Please design the SMA 905 plug body for a vacuum feedthrough; the same piece serves both ends, so 600 a year. All positions run back from the tip face.

The standard fixes a ferrule 3.17 mm across, with its shoulder at 9.8. A tube with a 3.7 mm bore begins at 15.6; the body enters it and is laser welded there. A vent opens in that tube at 24.1, so end before it. The coupling nut pulls forward with up to 100 N through a 0.8 mm lip, bored 4.85 mm, whose front face must stop at 13.3. Ahead of the lip the nut is 5.65 mm inside. It needs at least 1 mm of slide.

A 0.25 mm fibre ends flush and central at the tip. Glass at one end, epoxy at the other, fills round it to a depth of 3.4 and is put in from behind. Further back the fibre is slack, its outside up to 1.3 mm off the axis at 23. Allow for a 30 N side knock at the tip, ultra-high vacuum and 250 °C bakes.

Ferrule and fibre hole must share an axis, so the body is turned from cold-drawn 304, the hole is spark-eroded from behind and the ferrule is ground true to it.

The hole is 0.27 mm at the face and widens to 0.5 mm about 1 mm back. That taper guides the fibre in and leads the filling out to the face. Behind it lie a 1.7 mm pocket and a 2.6 mm back bore, whose mouth is rounded out to 2.9 mm for the slack fibre.

A 5.5 mm collar from 12.1 to 13.3 stops the nut's lip and turns inside its 5.65 mm bore. The neck is 4.6 mm, leaving the nut 1.5 mm of slide. The 3.67 mm spigot ends at 23, short of the vent.

The knock gives 30 × 9.8/2.87 = 102 MPa at the ferrule's root, half the yield of annealed 304. The standard clip groove stays empty.

The model, in OpenSCAD:

```openscad
// Ferrule body. Tip on z = 0, spigot down.

$fn = 96;

EDGE = 0.15;  // edge break
WELD_PLAY = 0.03;  // slip fit of the laser-welded seats
SHELL_BORE = 3.7;
FERRULE_D = 3.17;
FERRULE_L = 9.8;
TIP_D = 2.3;
TIP_L = 0.6;
NECK_D = 4.6;
COLLAR_D = 5.5;
COLLAR_FRONT = 12.1;
COLLAR_BACK = 13.3;
GROOVE_D = 3.9;  // the plug's clip groove stays empty: the shell keeps the nut
GROOVE_AT = 14.7;
GROOVE_W = 0.4;
SEAT_AT = 15.6;
BODY_L = 23;
SPIGOT_D = SHELL_BORE - WELD_PLAY;
BACK_BORE = 2.6;
BACK_BORE_AT = 11.8;
BELL_D = 2.9;  // rounded mouth of the back bore, so that the slack fibre meets no edge
BELL_L = 1;
POCKET_D = 1.7;
POCKET_AT = 1.4;
TIP_BORE = 0.27;  // the taper leads the fibre in, and glass or epoxy on to the face
TIP_THROAT = 0.5;
DRILL_POINT = 118;
eps = 0.01;

// Length of the cone that a drill leaves.
function point_length(d) = d / 2 / tan(DRILL_POINT / 2);

// Profile to revolve about z: [diameter, z] corners, closed along the axis.
module half_section(corners) {
    polygon([
        [0, corners[0][1]],
        for (c = corners) [c[0] / 2, c[1]],
        [0, corners[len(corners) - 1][1]]
    ]);
}

// Tapered fibre hole and the pocket behind it, from the tip back to a depth.
module tip_room(depth) {
    throat = point_length(POCKET_D - TIP_THROAT) - POCKET_AT;
    half_section([[TIP_BORE, eps], [TIP_BORE, 0], [TIP_THROAT, throat],
                  [POCKET_D, -POCKET_AT], [POCKET_D, -depth]]);
}

// Drilled back bore with its bell mouth.
module back_bore() {
    flare = (BELL_D - BACK_BORE) / 2;
    bell_r = (BELL_L * BELL_L + flare * flare) / (2 * flare);
    sweep = asin(BELL_L / bell_r);
    steps = 16;
    polygon([
        [0, -BODY_L - eps],
        [BELL_D / 2, -BODY_L - eps],
        for (i = [steps:-1:0])
            let (a = sweep * i / steps)
            [BACK_BORE / 2 + bell_r * (1 - cos(a)), BELL_L - BODY_L - bell_r * sin(a)],
        [BACK_BORE / 2, -BACK_BORE_AT],
        [0, point_length(BACK_BORE) - BACK_BORE_AT]
    ]);
}

rotate_extrude()
difference() {
    union() {
        half_section([[TIP_D, 0], [FERRULE_D, -TIP_L], [FERRULE_D, -FERRULE_L], [NECK_D, -FERRULE_L],
                      [NECK_D, -SEAT_AT], [SPIGOT_D, -SEAT_AT],
                      [SPIGOT_D, EDGE - BODY_L], [SPIGOT_D - 2 * EDGE, -BODY_L]]);
        // collar
        translate([0, -COLLAR_BACK])
            square([COLLAR_D / 2, COLLAR_BACK - COLLAR_FRONT]);
    }
    // clip groove
    translate([GROOVE_D / 2, -GROOVE_AT - GROOVE_W])
        square([NECK_D - GROOVE_D, GROOVE_W]);
    back_bore();
    tip_room(BODY_L);
}
```
